This is the upper shell of a drone with six arms, and batteries are changed through it. Heights run from the arm plane, z = 0; nose +y, arms every 60° from +x.

- Lower shell's edge at z = 0: hull radius 235; arms of radius 45.5 to 290 mm out, tapering to 30 at 394, ending at 418; R35 blends. The two edges butt, and strips 14 mm high, bonded inside to both shells, back the seam.
- Battery block 260 x 200 mm, top at z = 64, lifts out upward.
- Lid: edge radius 204.5 at z = 68.5. Its foam seal, radius 183 to 188, needs a flat seat at z = 70.5.
- A metal ring, radius 183 to 197, is bonded under that seat.
- M2.5 screws: hinge at (±9.5, 194); latch on the tail, 8 below and 2 above z = 50 along the skin.
- Arm sockets: M3 at radius 397, 45° above horizontal, both sides.
- Holes: 8.2 mm at (80.5, -172.7), for a blind metal eyelet that is bonded in; 8 mm on the 240° arm, 288.5 out and 9 to the right of its axis, looking outward, for an antenna's cable in a rubber bush.
- All screws through the shell are set in neutral-cure silicone.

Outdoors, driving rain. 200 sets a year.

Rain and access decide this shell. The hatch has a radius of 183 mm; the battery block's half diagonal is 164, so all the packs pass together.

Round the hatch stands a rim 15 mm wide. It rises 2.5 mm above the ledge under the lid's edge, so water that gets past the edge lies outside and below the seal. The rim's flat top is the seal's seat, and the metal ring underneath backs it. The hinge's screw holes and most of the 8.2 mm hole lie outside the seal, so there the silicone and the blind eyelet must keep the rain out.

Polycarbonate sheet is vacuum formed in a hollow tool, which gives a true outside where lid and lower shell must line up. The wall is modelled as an even 1.3 mm. From radius 235 at the arm plane the hull leans in to 205 at z = 68, and the arms are half round, so nothing locks in the tool. Small blends round rim and ledge keep the sheet from thinning at sharp corners. The router then opens the hatch, and a jig places the holes.

The model, in FreeCAD:

```python
"""Body top."""

import math
import FreeCAD as App
import Part
from FreeCAD import Vector


def sin(degrees):
    return math.sin(math.radians(degrees))


def cos(degrees):
    return math.cos(math.radians(degrees))


def polar(radius, angle):
    return (radius * cos(angle), radius * sin(angle))


CLEAR = {2.5: 2.9, 3: 3.4, 4: 4.5}
BOND = 0.2  # glue line: structural epoxy between metals, tough two-part polyurethane on polycarbonate
ARM_ANGLES = (60, 120, 180, 240, 300, 0)  # motors 1 to 6
DIAGONALS = (45, 135, 225, 315)
WALL = 1.3
FLOOR_Z, SEAM_Z, RIM_Z = -72, 68, 70.5
SEAM_R, LEDGE_R, RIM_R, HATCH_R, RIM_BLEND = 205, 202, 198, 183, 3
HULL, HULL_SLOPES = [(155, FLOOR_Z), (195, -61), (224, -34), (235, 0), (227, 38), (SEAM_R, SEAM_Z)], (0, 30, 58, 90, 116, 133)
STUB_ROOT_R, STUB_TIP_R, STUB_END, STUB_BLEND = 45.5, 30, 418, 35
STUB = [(290, STUB_ROOT_R), (342, 38.5), (394, STUB_TIP_R)]
EYELET_AT = polar(190.5, 295)
EYELET_D = 8
HINGE_SCREW_X = 9.5
FRAME_LEAF_Y = 194
LATCH_Z = 50
LATCH_SCREWS = (-8, 2)
SOCKET_SCREW_AT = 397
GNSS_ANGLE = 240
GNSS_R = 281
CABLE_HOLE_D = 8
POST_CABLE_AT = (7.5, -9)
ORIGIN, X_AXIS, Z_AXIS = Vector(0, 0, 0), Vector(1, 0, 0), Vector(0, 0, 1)


def pos(x, y, z=0):
    return App.Placement(Vector(x, y, z), App.Rotation())


def rot(axis, angle):
    return App.Placement(ORIGIN, App.Rotation(axis, angle))


def hull_curve():
    curve = Part.BSplineCurve()
    curve.interpolate(
        Points=[Vector(x, 0, z) for x, z in HULL],
        Tangents=[Vector(cos(slope), 0, sin(slope)) for slope in HULL_SLOPES],
        TangentFlags=[True] * len(HULL),
    )
    return curve.toShape()


def spline(points, tangents):
    """A curve in the XZ plane through the points, with the given end tangents."""
    curve = Part.BSplineCurve()
    curve.interpolate(Points=points, InitialTangent=tangents[0], FinalTangent=tangents[1])
    return curve.toShape()


def left(tangent):
    return Vector(-tangent.z, 0, tangent.x)


def inset(curve, depth, steps=16):
    """Points and end tangents of the curve that runs that far to the left of the given one."""
    spots = [curve.FirstParameter]
    spots += [curve.getParameterByLength(curve.Length * k / steps) for k in range(1, steps)]
    spots += [curve.LastParameter]
    points = [curve.valueAt(u) + left(curve.tangentAt(u)) * depth for u in spots]
    return points, [curve.tangentAt(u) for u in (spots[0], spots[-1])]


def tail_plane(curve, z):
    """The plane that touches the shell at the tail at that height: y runs up the shell, z points out of it."""
    low, high = curve.FirstParameter, curve.LastParameter
    for _ in range(50):
        middle = (low + high) / 2
        low, high = (middle, high) if curve.valueAt(middle).z < z else (low, middle)
    point, tangent = curve.valueAt(low), curve.tangentAt(low)
    tilt = math.degrees(math.atan2(tangent.z, -tangent.x))
    return pos(0, -point.x, point.z) * rot(X_AXIS, tilt)


LATCH_PLANE = tail_plane(hull_curve(), LATCH_Z)


def radial(at, radius, turns=DIAGONALS):
    """Four places round an arm, so many degrees off the vertical, with z pointing out."""
    return [pos(at, 0) * rot(X_AXIS, turn) * pos(0, 0, radius) for turn in turns]


def line(start, end):
    return Part.LineSegment(start, end).toShape()


def rounding(before, corner, after, radius):
    """Start, middle and end of the arc that rounds a corner between two straight lines."""
    a, b = (before - corner).normalize(), (after - corner).normalize()
    half_angle = a.getAngle(b) / 2
    reach = radius / math.tan(half_angle)
    middle = corner + (a + b).normalize() * (radius / math.sin(half_angle) - radius)
    return corner + a * reach, middle, corner + b * reach


def hull_section(wall):
    """Half the hull, less a wall, with the ledge for the lid's edge and the raised rim."""
    points, tangents = inset(hull_curve(), wall)
    shoulder = Vector(SEAM_R - wall * math.tan(math.radians(180 - HULL_SLOPES[-1]) / 2), 0, SEAM_Z - wall)
    slip = wall * math.tan(math.atan2(RIM_Z - SEAM_Z, LEDGE_R - RIM_R) / 2)
    ledge = Vector(LEDGE_R - slip, 0, SEAM_Z - wall)
    rim = Vector(RIM_R - slip, 0, RIM_Z - wall)
    top = Vector(0, 0, RIM_Z - wall)
    flank = spline(points[:-1] + [shoulder], tangents)

    # the shoulder's arc touches the flank where its centre lies one radius below the ledge
    radius = RIM_BLEND - wall
    low, high = flank.FirstParameter, flank.LastParameter
    for _ in range(60):
        u = (low + high) / 2
        centre = flank.valueAt(u) + left(flank.tangentAt(u)) * radius
        low, high = (u, high) if centre.z < shoulder.z - radius else (low, u)
    start = flank.valueAt(low)
    centre = start + left(flank.tangentAt(low)) * radius
    end = Vector(centre.x, 0, shoulder.z)
    middle = centre + ((start - centre) + (end - centre)).normalize() * radius

    ledge_arc = rounding(shoulder, ledge, rim, RIM_BLEND + wall)
    rim_arc = rounding(ledge, rim, top, RIM_BLEND - wall)
    bottom = Vector(0, 0, points[0].z)
    edges = [
        flank.Curve.toShape(flank.FirstParameter, low),
        Part.Arc(start, middle, end).toShape(),
        line(end, ledge_arc[0]),
        Part.Arc(*ledge_arc).toShape(),
        line(ledge_arc[2], rim_arc[0]),
        Part.Arc(*rim_arc).toShape(),
        line(rim_arc[2], top),
        line(top, bottom),
        line(bottom, points[0]),
    ]
    return Part.Face(Part.Wire(edges))


def stub_section(wall, end):
    """The lower half of a stub along x, less a wall."""
    taper = spline([Vector(x, 0, -r) for x, r in STUB], [X_AXIS, X_AXIS])
    points, tangents = inset(taper, wall, 8)
    corners = [
        points[-1],
        Vector(end, 0, points[-1].z),
        Vector(end, 0, 0),
        Vector(HULL[0][0], 0, 0),
        Vector(HULL[0][0], 0, points[0].z),
        points[0],
    ]
    edges = [spline(points, tangents)] + [line(a, b) for a, b in zip(corners, corners[1:])]
    return Part.Face(Part.Wire(edges))


def stub_form(wall, end):
    return stub_section(wall, end).revolve(ORIGIN, X_AXIS, 360)


def skin(wall, end):
    """Hull and six stubs as one solid, less a wall; the stubs reach to end."""
    # the hull's seam lies between two stubs
    hull = hull_section(wall).revolve(ORIGIN, Z_AXIS, 360).rotated(ORIGIN, Z_AXIS, 30)
    stub = stub_form(wall, end)
    shell = hull.fuse([stub.rotated(ORIGIN, Z_AXIS, a) for a in ARM_ANGLES]).removeSplitter()
    # the edges where the stubs meet the hull
    roots = [
        e for e in shell.Edges
        if e.Vertexes and all(
            abs(v.Z) < STUB_ROOT_R + 1 and math.hypot(v.X, v.Y) < STUB[0][0] - 1 for v in e.Vertexes
        )
    ]
    return shell.makeFillet(STUB_BLEND + wall, roots)


HINGE_HOLES = [(side * HINGE_SCREW_X, FRAME_LEAF_Y) for side in (1, -1)]


def body_holes():
    """Each hole of the upper half: its place on the outside, with z pointing out, and its diameter."""
    holes = [(rot(Z_AXIS, a) * place, CLEAR[3]) for a in ARM_ANGLES for place in radial(SOCKET_SCREW_AT, STUB_TIP_R)]
    holes += [(pos(x, y, RIM_Z), CLEAR[2.5]) for x, y in HINGE_HOLES]
    holes += [(LATCH_PLANE * pos(0, y), CLEAR[2.5]) for y in LATCH_SCREWS]
    holes += [
        (pos(*EYELET_AT, RIM_Z), EYELET_D + BOND),
        (rot(Z_AXIS, GNSS_ANGLE) * pos(GNSS_R, 0, STUB_ROOT_R - 1) * pos(*POST_CABLE_AT), CABLE_HOLE_D),
    ]
    return [(place, d) for place, d in holes if place.Base.z > 0]


outside, room = skin(0, STUB_END), skin(WALL, STUB_END + 2)
half = outside.cut(room)
half = half.common(Part.makeBox(1000, 1000, 100, Vector(-500, -500, 0)))
half = half.cut(Part.makeCylinder(HATCH_R, 4 * WALL, Vector(0, 0, RIM_Z - 2 * WALL)))
drills = [
    Part.makeCylinder(d / 2, 8, Vector(0, 0, -4)).transformed(place.toMatrix())
    for place, d in body_holes()
]
half = half.cut(drills)

result = half
Part.show(result)
```
